Current in this part frees a spring-applied brake on a lift screw. Datum: its rear face.
- Behind it: a housing with a nose 35.9 mm across and 13 mm long, and four M4 threads at radius 36.5, from 30°.
- Ahead: a steel armature 82 mm across, 30 mm bore, resting at 21.7 mm; it is pulled back 0.2 mm. It has notches 11 mm wide over the M4 bolts and 6.1 mm wide, from 7.5°, over four posts.
- Posts at radius 36.5 stand on the front; their M3 screws enter it by 6.5 mm.
- Four springs, 6 mm across, push the armature with 38 N each at 12.2 mm length.
- Coil spool: 46.4 mm inside, 61.6 outside, 14 long, potted in. Its 3.5 mm lead leaves sideways at 318°, in a rubber strain relief grommet for a 6 mm hole.
- Pull left after switching off: under 20 N.
- Room 90 mm across. 200 a year.

The part must carry flux, so it is mild steel S235, turned 83 mm across and 21.5 mm long, which leaves the 0.2 mm gap. The 36 mm bore fits the housing's nose.

The coil groove runs from 46 to 62 mm and is 15 mm deep, with 1 mm over the spool for resin. Its floor is 6.5 mm thick: π × 46 × 6.5 = 939 mm² of steel, more than the inner pole's 644 mm², so the floor does not throttle the flux.

Spring pockets 12 mm deep give the springs their 12.2 mm. They lie at 65°, about midway between notches, where the armature is whole. The inner pole stands 0.1 mm back, so the iron never closes fully and little pull remains after switching off; under 20 N is to be tested.

A slot from groove to lead hole holds the splices. The faces are ground and the body is zinc plated.

CAD program (CadQuery, mm):

```python
"""Magnet body."""

from math import cos, radians, sin, tan
import cadquery as cq

BREAK = 0.3  # edge chamfer
PITCH = {2: 0.4, 2.5: 0.45, 3: 0.5, 4: 0.7, 5: 0.8, 6: 1, 12: 1.5}
CLEAR = {2: 2.2, 2.5: 2.7, 3: 3.4, 4: 4.5}
POINT = 140  # drill point
HOUSING_D = 83
PILOT_D = 36
MAGNET_BODY_L = 21.5
POLE_STEP = 0.1  # the inner pole stands back, so that remanence holds the armature with under 20 N
BRAKE_R, BRAKE_COUNT, BOLT_ANGLE, SPACER_ANGLE = 36.5, 4, 30, 7.5
SPACER_SCREW_DEPTH = 7.5
SPRING_ANGLE = 65
SPRING_POCKET_D, SPRING_POCKET_DEPTH = 6.4, 12
COIL_IN_D, COIL_OUT_D, COIL_DEPTH = 46, 62, 15
BRAKE_LEAD_ANGLE = 318
BRAKE_LEAD_Z = 11
BRAKE_LEAD_HOLE = 6
SPLICE_W, SPLICE_END_R = 6, 36  # a slot from the pole face down to the lead's hole takes the coil's splices and their potting


def polar(r, angle):
    return r * cos(radians(angle)), r * sin(radians(angle))


def radial(r, angle, z):
    """A workplane at radius r whose z axis points outward."""
    return cq.Workplane(cq.Plane(origin=(*polar(r, angle), z), xDir=(0, 0, -1), normal=(*polar(1, angle), 0)))


def tap_drill(m):
    return round(m - PITCH[m], 2)


def drilled_depth(m, depth):
    """How deep the core hole under a blind thread has its full diameter."""
    return depth + 2 * PITCH[m]


def point_length(d):
    return d / 2 / tan(radians(POINT / 2))


def tapped_hole(m, depth):
    """A blind metric thread down the z axis, with the rest of its core hole and the drill's point under it."""
    core, floor = tap_drill(m), drilled_depth(m, depth)
    return (
        cq.Workplane("XZ")
        .polyline([
            (0, 0), (m / 2, 0), (m / 2, -depth), (core / 2, -depth),
            (core / 2, -floor), (0, -floor - point_length(core)),
        ])
        .close()
        .revolve(360, (0, 0), (0, 1))
        .val()
    )


SPLICE_CENTRES = (COIL_IN_D + COIL_OUT_D) / 4, SPLICE_END_R - SPLICE_W / 2

pole_face = cq.Workplane("XY", origin=(0, 0, MAGNET_BODY_L))

coil_groove = pole_face.circle(COIL_OUT_D / 2).circle(COIL_IN_D / 2).extrude(-COIL_DEPTH)
splice_slot = (
    pole_face.center(*polar(sum(SPLICE_CENTRES) / 2, BRAKE_LEAD_ANGLE))
    .slot2D(SPLICE_CENTRES[1] - SPLICE_CENTRES[0] + SPLICE_W, SPLICE_W, BRAKE_LEAD_ANGLE)
    .extrude(-COIL_DEPTH)
)
pole_step = pole_face.circle((COIL_OUT_D - 1) / 2).extrude(-POLE_STEP)
bolt_holes = (
    pole_face.polarArray(BRAKE_R, BOLT_ANGLE, 360, BRAKE_COUNT)
    .circle(CLEAR[4] / 2)
    .extrude(-MAGNET_BODY_L)
)
spacer_hole = tapped_hole(3, SPACER_SCREW_DEPTH)
spacer_holes = (
    pole_face.polarArray(BRAKE_R, SPACER_ANGLE, 360, BRAKE_COUNT)
    .eachpoint(lambda loc: spacer_hole.moved(loc), True)
    .combine()
)
spring_pockets = (
    pole_face.polarArray(BRAKE_R, SPRING_ANGLE, 360, BRAKE_COUNT)
    .circle(SPRING_POCKET_D / 2)
    .extrude(-SPRING_POCKET_DEPTH)
)
lead_hole = (
    radial(HOUSING_D / 2, BRAKE_LEAD_ANGLE, BRAKE_LEAD_Z)
    .circle(BRAKE_LEAD_HOLE / 2)
    .extrude(-((HOUSING_D - COIL_OUT_D) / 2 + 1))
)

result = (
    cq.Workplane("XY")
    .circle(HOUSING_D / 2)
    .circle(PILOT_D / 2)
    .extrude(MAGNET_BODY_L)
    .edges("%CIRCLE")
    .chamfer(BREAK)
    .cut(coil_groove)
    .cut(splice_slot)
    .cut(pole_step)
    .cut(bolt_holes)
    .cut(spacer_holes)
    .cut(spring_pockets)
    .cut(lead_hole)
)
```
